- This piece carries a 4 kg servo motor on its machine and holds the front bearing and shaft seal.
- Datum: mounting face; plus is toward the motor.
- Machine: IEC FF75, pilot 60 j6 x 2.5 forward, four M5 x 16 hexagon screws from behind, on a 75 circle at 45°.
- Seal 24 x 7 at 1 to 8. Bearing 32 x 9 at 11 to 20. A circlip, 22.6 when opened, passes in from the front to sit before the bearing.
- A 5 mm retainer plate, 55.7 across, clamps the bearing from behind. Its two M3 threads are 46 apart, above and below the axis, and are driven from the front. Copper washers, 5.5 x 0.5, seal the screws' heads, as their holes lead past the shaft seal.
- Stator housing: face at 37.5, register 66 H7 x 6, four M4 threads on an 80 circle, 35° off level. End turns, 53 across, begin at 37.2.
- Bearing load 211 N radial; torque 5.5 Nm.
- Room 85 square; hose water and knocks.
- 1,500 a year.

Cut from solid, most of the block would become chips, so I cast it in A356 in a permanent die and turn the fits from both ends.

The die parts level through the axis. Flange and back plate therefore thicken toward mid-height by 1°, the flange from 5.5 to 6.1 mm. Straight upright sides would drag over 28 mm in each half of the die, so they lean in by 1° too, which takes 0.5 mm off each side at the corners. Between them a neck 59 across widens to a 70 mm cone, with four ribs 10 wide and R2.5 blends. That leaves 21 mm between the flange and the M4 screws' heads, enough for an M5 x 16 hexagon screw, 19.5 long.

The hub steps from 24 for the seal to a 23 stop, then to 26 round the circlip and 32 for the bearing. The 23 stop lets the opened circlip through. A room of 56 centres the retainer, and the bearing boss ends 0.3 short of it, so the plate clamps the bearing and not the casting. The spigot carries an O-ring groove.

The model, in CadQuery:

```python
"""Front shield."""

import math
import cadquery as cq

BODY = 76
BODY_CORNERS_D = 95
BOLT_CIRCLE, BOLT_ANGLE = 80, 35
BOLT_HOLE_D = 4.5
SPIGOT_D, SPIGOT_BORE, SPIGOT_L = 66, 59, 5
SPIGOT_PLAY = 0.07  # H7/f7
RING_GROOVE_W, RING_GROOVE_DEPTH, RING_GROOVE_FROM = 2.1, 1.15, 1.2
LEAD_IN = 0.5
EDGE_BREAK = 0.3
DIE_DRAFT, FLOOR_FILLET, RIB_FILLET = 2, 2, 1.5
FLANGE, FLANGE_CORNERS_D, FLANGE_T = 70, 90, 5.5
MOUNT_CIRCLE, MOUNT_HOLE_D = 75, 5.8
PILOT_D, PILOT_H = 60, 2.5
RECESS_D, RECESS_FLOOR_AT, RECESS_FILLET = 55, 5.5, 1.5
HUB_D, HUB_FACE_AT = 30, 1
NECK_D, NECK_FILLET, CONE_AT, CONE_D, CONE_FILLET = 59, 2.5, 15, 70, 2.5
RIB_W, RIB_TOP = 10, 34.7
PLATE_AT, PLATE_T = 31.5, 6
FACE_DRAFT = 1  # flange and back plate thicken toward the level parting line, and their upright sides lean in from it
BOLT_SEAT_D, BOLT_SEAT_AT = 8, 31.2
SEAL_STOP_D, CIRCLIP_ROOM_D, CIRCLIP_ROOM_AT = 23, 26, 9.5  # the stop passes the opened circlip (22.6) and a tube that presses on the inner ring
FRONT_POCKET_AT, FRONT_POCKET_D, FRONT_BOSS_D = 10.5, 51, 40
RETAINER_ROOM_D = 56  # centres the retainer
FRONT_ROOM_AT = 30  # where the inside reaches the spigot's bore
RETAINER_PITCH, RETAINER_RIB_W, RETAINER_SEAT_AT = 46, 10, 12
M3_HOLE_D, M3_COUNTERBORE_D = 3.4, 6
HOUSING_AT = PLATE_AT + PLATE_T
FRONT_BEARING, FRONT_BEARING_AT = (15, 32, 9, 20.4), 11
BEARING_PLAY = 0.01
RETAINER_AT = FRONT_BEARING_AT + FRONT_BEARING[2]
RETAINER_T = 5
RETAINER_PINCH = 0.3
FRONT_BOSS_AT = RETAINER_AT - RETAINER_PINCH
SEAL_D = 24
SEAL_W = 7
SEAL_AT = HUB_FACE_AT


def polar(radius, angle):
    return radius * math.cos(math.radians(angle)), radius * math.sin(math.radians(angle))


def slope(angle):
    return math.tan(math.radians(angle))


BOLTS = [polar(BOLT_CIRCLE / 2, a) for a in (BOLT_ANGLE, 180 - BOLT_ANGLE, 180 + BOLT_ANGLE, -BOLT_ANGLE)]
MOUNT_HOLES = [polar(MOUNT_CIRCLE / 2, a) for a in range(45, 360, 90)]
RETAINER_SCREWS = [(0, RETAINER_PITCH / 2), (0, -RETAINER_PITCH / 2)]


def turned(points, rounds=()):
    """A solid of revolution about Z through (radius, z) points; rounds lists (index of a point, radius)."""
    section = cq.Sketch().polygon([*points, points[0]])
    for index, radius in rounds:
        corner = cq.selectors.NearestToPointSelector((*points[index], 0))
        section = section.reset().vertices(corner).fillet(radius)
    return cq.Workplane("XZ").placeSketch(section.reset()).revolve(360, (0, 0, 0), (0, 1, 0))


def cylinders(points, diameter, start, length):
    """Upright cylinders that stand on the level start."""
    return cq.Workplane("XY", origin=(0, 0, start)).pushPoints(points).circle(diameter / 2).extrude(length)


def clipped_square(side, corners_d):
    """A square whose corners are turned off, and whose upright sides lean in from the parting line."""
    half = side / 2
    end = half - half * slope(FACE_DRAFT)
    return (
        cq.Sketch()
        .polygon([(half, 0), (end, half), (-end, half), (-half, 0), (-end, -half), (end, -half), (half, 0)])
        .circle(corners_d / 2, mode="i")
    )


def spigot_outline(root, way):
    """(radius, z) from the root of a spigot to its end, with the O-ring's groove and the lead-in."""
    r, floor = (SPIGOT_D - SPIGOT_PLAY) / 2, SPIGOT_D / 2 - RING_GROOVE_DEPTH
    near, far = RING_GROOVE_FROM, RING_GROOVE_FROM + RING_GROOVE_W
    steps = [(r, 0), (r, near), (floor, near), (floor, far), (r, far), (r, SPIGOT_L - LEAD_IN), (r - LEAD_IN, SPIGOT_L)]
    return [(radius, root + way * along) for radius, along in steps]


def ribs(width, top, floor):
    """Two drafted ribs that run outward from the axis, up and down, as one bar."""
    foot = width / 2 + (top - floor + 1) * slope(DIE_DRAFT)
    return (
        cq.Workplane("XZ")
        .polyline([(-foot, floor - 1), (foot, floor - 1), (width / 2, top), (-width / 2, top)])
        .close()
        .extrude(BODY / 2, both=True)
    )


def rib_roots(room, top):
    """The edges along which the flanks of ribs meet the walls and floor of a cored room."""
    flanks = room.faces("%PLANE").filter(lambda f: 0 < abs(f.normalAt().z) < 0.1 and f.BoundingBox().zmax < top + 0.1)
    return flanks.edges().filter(lambda e: e.BoundingBox().zmin < top - 0.1)


def shield_neck():
    """The cone between flange and back plate with its four ribs and a blend at each end, as cast."""
    start, end = FLANGE_T - 1, PLATE_AT + 0.5
    flare = (CONE_D - NECK_D) / 2 / (PLATE_AT - CONE_AT)
    half, root = RIB_W / 2, NECK_D / 2 - 2
    wide, ridge = half + (RIB_TOP - root) * slope(FACE_DRAFT), RIB_TOP - half * slope(DIE_DRAFT)
    cone = turned([(0, start), (NECK_D / 2, start), (NECK_D / 2, CONE_AT), (CONE_D / 2 + flare * (end - PLATE_AT), end), (0, end)])
    upright = (
        cq.Workplane("XY", origin=(0, 0, start))
        .polyline([(wide, root), (half, RIB_TOP), (-half, RIB_TOP), (-wide, root), (-wide, -root), (-half, -RIB_TOP), (half, -RIB_TOP), (wide, -root)])
        .close()
        .extrude(end - start)
    )
    level = (
        cq.Workplane("XY", origin=(0, 0, start))
        .polyline([(RIB_TOP, 0), (ridge, half), (-ridge, half), (-RIB_TOP, 0), (-ridge, -half), (ridge, -half)])
        .close()
        .extrude(end - start)
    )
    foot, top = NECK_D / 2 + NECK_FILLET, FLANGE_T - 0.2
    front_blend = turned([(0, start), (foot + 0.1, start), (foot + 0.1, top), (NECK_D / 2, top), (NECK_D / 2, top + NECK_FILLET + 0.1), (0, top + NECK_FILLET + 0.1)], [(3, NECK_FILLET)])
    heel, toe, run = PLATE_AT + 0.1, CONE_D / 2 + CONE_FILLET, 2 * CONE_FILLET
    back_blend = turned([(0, end), (toe, end), (toe, heel), (CONE_D / 2 - 0.05, heel), (CONE_D / 2 - 0.05 - flare * run, heel - run), (0, heel - run)], [(3, CONE_FILLET)])
    return cone.union(upright).union(level).union(front_blend).union(back_blend)


def drafted_plate(outline, flat_at, edge_at, half_height):
    """A plate with one flat face; the other lies at edge_at along the top and bottom and rises to the parting line."""
    rise = math.copysign(slope(FACE_DRAFT), edge_at - flat_at)
    ridge, reach = edge_at + rise * half_height, BODY
    profile = (
        cq.Workplane("YZ")
        .polyline([(-reach, flat_at), (reach, flat_at), (reach, ridge - rise * reach), (0, ridge), (-reach, ridge - rise * reach)])
        .close()
        .extrude(reach, both=True)
    )
    return cq.Workplane("XY", origin=(0, 0, flat_at)).placeSketch(outline).extrude(2 * (ridge - flat_at)).intersect(profile)


def shield_room(end_at):
    """The cored inside of the front shield behind its bearing boss, and the pockets round that boss."""
    boss_at, lean = FRONT_BOSS_AT, slope(DIE_DRAFT)
    depth = boss_at - FRONT_POCKET_AT
    outline = [(0, boss_at), (FRONT_BOSS_D / 2, boss_at), (FRONT_BOSS_D / 2 + lean * depth, FRONT_POCKET_AT), (FRONT_POCKET_D / 2, FRONT_POCKET_AT),
               (SPIGOT_BORE / 2 - lean * (HOUSING_AT + SPIGOT_L - FRONT_ROOM_AT), FRONT_ROOM_AT), (SPIGOT_BORE / 2 + lean * (end_at - HOUSING_AT - SPIGOT_L), end_at), (0, end_at)]
    room = turned(outline, [(2, FLOOR_FILLET), (3, FLOOR_FILLET)]).cut(ribs(RETAINER_RIB_W, boss_at, FRONT_POCKET_AT))
    return rib_roots(room, boss_at).fillet(RIB_FILLET)


def shield_bore():
    """(radius, z) through the hub from the front: seal seat, its stop, room for the circlip, bearing seat."""
    seal, stop, room, seat = SEAL_D / 2, SEAL_STOP_D / 2, CIRCLIP_ROOM_D / 2, (FRONT_BEARING[1] + BEARING_PLAY) / 2
    return [(seal + EDGE_BREAK, HUB_FACE_AT), (seal, HUB_FACE_AT + LEAD_IN), (seal, SEAL_AT + SEAL_W), (stop, SEAL_AT + SEAL_W), (stop, CIRCLIP_ROOM_AT), (room, CIRCLIP_ROOM_AT),
            (room, FRONT_BEARING_AT), (seat, FRONT_BEARING_AT), (seat, FRONT_BOSS_AT - LEAD_IN), (seat + LEAD_IN, FRONT_BOSS_AT)]


end_at, pilot = HOUSING_AT + SPIGOT_L, PILOT_D / 2
recess = [(0, -PILOT_H), (RECESS_D / 2, -PILOT_H), (RECESS_D / 2, RECESS_FLOOR_AT), (HUB_D / 2, RECESS_FLOOR_AT), (HUB_D / 2, HUB_FACE_AT), (0, HUB_FACE_AT)]
bore = shield_bore()

shield = (
    drafted_plate(clipped_square(FLANGE, FLANGE_CORNERS_D), 0, FLANGE_T, FLANGE / 2)
    .union(shield_neck())
    .union(drafted_plate(clipped_square(BODY, BODY_CORNERS_D), HOUSING_AT, PLATE_AT, BODY / 2))
    .union(cylinders(BOLTS, BOLT_SEAT_D, BOLT_SEAT_AT, PLATE_T / 2))
    .union(turned([(0, 0), (0, -PILOT_H), (pilot - EDGE_BREAK, -PILOT_H), (pilot, EDGE_BREAK - PILOT_H), (pilot, 0)]))
    .union(turned([(0, HOUSING_AT), *spigot_outline(HOUSING_AT, 1), (0, end_at)]))
    .cut(turned(recess, [(2, RECESS_FILLET), (3, RECESS_FILLET)]))
    .cut(shield_room(end_at))
    .cut(cylinders([(0, 0)], RETAINER_ROOM_D, FRONT_BOSS_AT, RETAINER_T))
    .cut(turned([(0, bore[0][1]), *bore, (0, bore[-1][1])]))
    .cut(cylinders(MOUNT_HOLES, MOUNT_HOLE_D, 0, FLANGE_T + 1))
    .cut(cylinders(BOLTS, BOLT_HOLE_D, PLATE_AT - 1, PLATE_T + 1))
    .cut(cylinders(RETAINER_SCREWS, M3_COUNTERBORE_D, 0, RETAINER_SEAT_AT))
    .cut(cylinders(RETAINER_SCREWS, M3_HOLE_D, 0, RETAINER_AT))
)

result = shield
```
